This is the rear half of a frame inside a clear toy hand. It holds motor, camshaft and three sliding rods; a front half closes it at y 0. Coordinates: z from the wrist end, x to the thumb, y to the back.

- Motor on the z axis, 23.8 across, z 24.5 to 51.4, with a tail 10 across and 2 long. Above it a collar reaches z 54.9, and its 6 mm spigot z 56.4.
- Camshaft along x at y 0, z 73. Journals 7 across at x ±10.8, with 2.4 between shoulders at −10.8.
- Rods 3.2 by 3, crossing z 87 at x −17.2, −4.0 and 20, tilted −10°, 1° and 0°.
- Back shell: bosses 4.7 across at (±15.8, 40), ending at y 6; ledges at x ±10.8, z 73, from y 6.6 to 9.5.
- Speaker behind, from y 15.8.
- Palm shell in front: ribs at x ±10.8 back the front half's lugs at y −6.5, z 77 to 82.

Someone pushing a finger puts 53 N on one journal, toward the wrist. 50,000 a year; it must be see-through.

Everything here is laid in from the front, so the seats for motor, shaft and rods are open to the front and the piece draws straight along y. Clear ABS keeps the works visible.

The motor lies in a cradle bored 24.0 with 1.4 walls. It reaches about y 13.7, clear of the speaker. Two lugs, 1.7 to 2 thick, rise from it and carry the shaft in seats of 7.15. The one at x −10.8 fits between the shoulders and so locates the shaft.

The 53 N shouldn't bend those lugs. Each has a step that stands on the shell's ledge: 53 N on 1.6 × 2.6 mm is 13 MPa. But the ledge's middle lies 7.9 mm behind the shaft's axis, so the push also tips the lugs forward, with 53 × 7.9 = 420 N mm. The neck between seat and step, 2.9 × 1.9 mm, can't take that alone: the step's push, 2.9 mm off the neck's middle, gives it 10 MPa of pull and 57 of bending, and ABS yields near 40. The front half closes on the lugs, but its screws sit down at z 40, and it would tip with them. The palm shell's ribs hold both upright: at their middle, 6.5 mm above the neck, 24 N balances the step's 53 × 2.9 = 154 N mm, and leaves the neck little more than its 10 MPa of pull. So front half and palm shell must both be screwed on before a finger is pushed.

A bar at z 87 joins the lugs and has the rods' slots, with 0.15 of play a side. Two tubes with 4.9 seats drop over the shell's bosses, so the frame is located before any screw is driven. Two 1.6 pegs on the split face, at (±14.8, 49), line up the front half.

CAD program (CadQuery, mm):

```python
"""Gear frame. The rear half. A step on each lug stands on a rest in the back shell."""

import math
import cadquery as cq


def sin(a):
    return math.sin(math.radians(a))


def cos(a):
    return math.cos(math.radians(a))


def tan(a):
    return math.tan(math.radians(a))


BOTH = (1, -1)
DRAFT = 0.6
LEAD_IN = 0.3
SCREW_HOLE = 2.4
TUBE = 7.2
SPIGOT = 0.8
SPIGOT_SEAT = 4.9
LIFTED, STRUCK = 5, 25
KNUCKLE_Y = 8
KNUCKLES = {"little": (-38.5, 96, -13, LIFTED), "ring": (-20.5, 106, -10, STRUCK), "middle": (-3.5, 114, 1, STRUCK), "index": (20, 114, 0, LIFTED)}
HEEL_KNOB = 3
BOX_FLOOR = -7
ROD = (3.2, 3)
ROD_PLAY = 0.15
CRANK_PEG = 1.6
CAM_Z = 73
JOURNAL_FIT = 7.15
CAM_BASE = 10
MOTOR_D = 23.8
MOTOR_LENGTH = 26.9
MOTOR_Z = 24.5
MOTOR_TAIL = (10, 2)
MOTOR_TOP = MOTOR_Z + MOTOR_LENGTH
MOTOR_COLLAR = (22, 3.5, 6)
FRAME_WALL, LUG_X, LUG = 1.4, 10.8, 2
LUG_EDGE = 6.5
LUG_STEP = 3
FRAME_SCREWS = [(-15.8, 40), (15.8, 40)]  # beside the motor, not in front of it
FRAME_PEGS = [(-14.8, 49), (14.8, 49)]
FRAME_POST_TOP = 6
GUIDE_Z, GUIDE_SPAN, GUIDE = 87, (-21, 24), (2.4, 3.5)

MID_LEAN = (LIFTED + STRUCK) / 2


def rod_top(lean):
    return -KNUCKLE_Y * sin(lean - MID_LEAN) - HEEL_KNOB / 2


def rod_length(name):
    """From the head's face to the middle of the round foot."""
    _, z, splay, _ = KNUCKLES[name]
    return rod_top(STRUCK) + (z - CAM_Z - CAM_BASE / 2 - ROD[1] / 2) / cos(splay)


def peg(start, end, d, d_end=None):
    """A round pin or cone between two points."""
    start = cq.Vector(start)
    way = cq.Vector(end) - start
    if d_end is None:
        return cq.Workplane(obj=cq.Solid.makeCylinder(d / 2, way.Length, start, way))
    return cq.Workplane(obj=cq.Solid.makeCone(d / 2, d_end / 2, way.Length, start, way))


def post(x, z, d, top, root):
    """A round boss along Y, d across at its top, with draft."""
    return peg((x, top, z), (x, root, z), d, d + 2 * abs(root - top) * tan(DRAFT))


def dowel(x, z, root, tip, d):
    """A moulded peg along -Y with a chamfered tip."""
    neck = tip + LEAD_IN
    return peg((x, root, z), (x, neck, z), d).union(peg((x, neck, z), (x, tip, z), d, d - 2 * LEAD_IN))


def rib(x, z, width, height, top, root):
    """A rib along Y, width by height at its top, with draft."""
    depth = top - root
    grow = depth * tan(DRAFT)
    return cq.Workplane("XY", origin=(x, root, z)).wedge(
        width + 2 * grow, depth, height + 2 * grow,
        grow, grow, width + grow, height + grow,
        centered=(True, False, True),
    )


def rod_way(name):
    """A rod's slot, flared where the two halves of a guide meet."""
    x, z, splay, _ = KNUCKLES[name]
    w, d = (size / 2 + ROD_PLAY for size in ROD)
    edge = [(w, -d), (w, -2 * LEAD_IN), (w + LEAD_IN, 0), (w, 2 * LEAD_IN), (w, d)]
    return (
        cq.Workplane("XY", origin=(0, 0, BOX_FLOOR + 1))
        .polyline(edge + [(-u, -v) for u, v in edge])
        .close()
        .extrude(-rod_length(name) - BOX_FLOOR - 4)
        .rotate((0, 0, 0), (0, 1, 0), splay)
        .translate((x, 0, z))
    )


FRAME_Z = (MOTOR_Z - 0.25 - FRAME_WALL, MOTOR_TOP + MOTOR_COLLAR[1] + 0.25 + FRAME_WALL)
FRAME_R = MOTOR_D / 2 + 0.1 + FRAME_WALL


def frame_seats():
    """Room for motor, camshaft and rods in one half of the frame."""
    low, high = FRAME_Z[0] + FRAME_WALL, FRAME_Z[1] - FRAME_WALL
    room = peg((0, 0, low - 1), (0, 0, high + 1), MOTOR_D + 0.2).intersect(
        rib(0, (low + high) / 2, 30, high - low - 0.25, 13, -1)
    )
    tail = peg((0, 0, low - 3), (0, 0, low + 1), MOTOR_TAIL[0] + 0.2)
    collar = peg((0, 0, high - 1), (0, 0, high + 3), MOTOR_COLLAR[2] + 0.2)
    journals = peg((-LUG_X - 2, 0, CAM_Z), (LUG_X + 2, 0, CAM_Z), JOURNAL_FIT)
    return [room, tail, collar, journals, *(rod_way(name) for name in ("ring", "middle", "index"))]


def frame_half(lug_outline):
    """Cradle for the motor, two lugs for the shafts, and the bar that guides three rods."""
    low, high = FRAME_Z
    middle = (low + high) / 2
    half = peg((0, 0, low), (0, 0, high), 2 * FRAME_R).intersect(rib(0, middle, 40, high - low - 1.5, 15, 0))
    for z in (low + FRAME_WALL / 2, high - FRAME_WALL / 2):
        half = half.union(rib(0, z, 2 * LUG_X + LUG - 0.6, FRAME_WALL, FRAME_R + 0.3, 0))
    plate = (
        cq.Workplane("YZ", origin=(-15, 0, 0))
        .polyline([(0, low + 0.7), (12.5, low + 0.9), *lug_outline, (GUIDE[1] - 0.3, GUIDE_Z), (0, GUIDE_Z + 0.2)])
        .close()
        .extrude(30)
        .edges(cq.selectors.BoxSelector((-1, 1, high), (1, 20, CAM_Z - 1)))
        .fillet(4)
    )
    for u in BOTH:
        half = half.union(plate.intersect(rib(u * LUG_X, 55, LUG - 0.3, 70, 15, 0)))
    for u in BOTH:
        half = half.union(rib(u * (FRAME_R + 1), middle + 4, 4.4, high - low - 10, 1.6, 0))
    return half.union(rib(sum(GUIDE_SPAN) / 2, GUIDE_Z, GUIDE_SPAN[1] - GUIDE_SPAN[0], GUIDE[0], GUIDE[1], 0))


step = LUG_EDGE + LUG_STEP
frame = frame_half([(12.5, FRAME_Z[1] + 2), (LUG_EDGE, CAM_Z - 7), (LUG_EDGE - 0.05, CAM_Z), (step - LEAD_IN, CAM_Z + 0.03), (step, CAM_Z + LEAD_IN), (step, CAM_Z + 6)])
for x, z in FRAME_SCREWS:
    frame = frame.union(post(x, z, TUBE - 0.4, FRAME_POST_TOP + SPIGOT, 0))
for x, z in FRAME_PEGS:
    frame = frame.union(dowel(x, z, 1, -1.5, CRANK_PEG))
for x, z in FRAME_SCREWS:
    frame = frame.cut(post(x, z, SCREW_HOLE, 0, FRAME_POST_TOP))
    frame = frame.cut(peg((x, FRAME_POST_TOP, z), (x, FRAME_POST_TOP + 1, z), SPIGOT_SEAT))
for seat in frame_seats():
    frame = frame.cut(seat)

result = frame
```
